- Pivot pin between a bearing boss and the eye of a levelling link on a robot arm.
- It is put in from the boss's cap side and carries, in order: a 6902 bearing (15 mm bore, 7 mm wide), a 25 mm spacer, a second 6902, a 5 mm spacer, and the link's eye, 20 mm long with a 15.03 mm bore.
- A washer and an M8 screw at the eye's end must clamp the whole stack, with 14 kN.
- At the cap's end there is 3.5 mm of room beyond the first bearing. Only its inner ring, up to 19 mm across, may be touched.
- Load: 350 N across the pin at the middle of the eye. It swings slowly back and forth.
- Greased bearings, dusty surroundings. 600 a year.

The stack adds up to 7 + 25 + 7 + 5 + 20 = 64 mm. I make the shank 63.5 mm, so the washer meets the eye before it meets the pin, and the screw's pull goes through every ring and spacer.

The head is 18.6 mm across and 2.5 mm thick. It bears on the inner ring alone and leaves 1 mm under the cap. The other end has an M8 thread 18 mm deep and a 0.8 mm chamfer to lead it through the bearings.

The eye's middle is 18.5 mm from the middle of the nearer bearing: 350 N x 18.5 mm = 6.5 N m, or 20 MPa on 15 mm. The clamp adds 14 kN / 127 mm² = 110 MPa round the threaded hole. Both are easy for 42CrMo4, which I take because it can be hardened. It is turned from bar, then ground to k5, 15.001 to 15.009 mm, for a light press in the bearings. The program draws the shank at 15.012 mm, which is 0.003 mm too thick for that fit, so the shop must be given the k5 limits and not the drawn size.

CAD program (CadQuery, mm):

```python
"""Rear pin."""

import math
import cadquery as cq

LEAD = 0.5
SEAT_GRIP = 0.012  # of a bearing's ring: k5 on a ground shaft, M6 in a bore
DRILL_POINT = 140
PITCH = {3: 0.5, 4: 0.7, 5: 0.8, 6: 1, 8: 1.25, 10: 1.5, 12: 1.75}
BOSS_LENGTH = 45
EYE_GAP = 2
EYE_LENGTH = 20
LINK_BEARING = (15, 28, 7)
CAP_SPIGOT = 3
PIN_HEAD = (18.6, 2.5)


def tapped_hole(d, depth, end):
    """A tapped hole down from z = end; depth is that of the full size."""
    pitch = PITCH[d]
    drill = round(d - pitch + 0.01, 1)
    drilled = depth + 2 * pitch
    tip = drilled + drill / 2 / math.tan(math.radians(DRILL_POINT / 2))
    return (
        cq.Workplane("XZ", origin=(0, 0, end))
        .polyline([
            (0, 0),
            (d / 2, 0),
            (d / 2, -depth),
            (drill / 2, -depth),
            (drill / 2, -drilled),
            (0, -tip),
        ])
        .close()
        .revolve(360, (0, 0, 0), (0, 1, 0))
    )


def make_rear_pin():
    """A link pin from its head, and the thread in its other end."""
    end = PIN_HEAD[1] + BOSS_LENGTH - CAP_SPIGOT + EYE_GAP + EYE_LENGTH - 0.5
    return (
        cq.Workplane("XY")
        .circle(PIN_HEAD[0] / 2)
        .extrude(PIN_HEAD[1])
        .faces("<Z").edges().chamfer(LEAD)
        .faces(">Z").workplane()
        .circle((LINK_BEARING[0] + SEAT_GRIP) / 2)
        .extrude(end - PIN_HEAD[1])
        .faces(">Z").edges().chamfer(0.8)
        .cut(tapped_hole(8, 18, end))
    )


result = make_rear_pin()
```
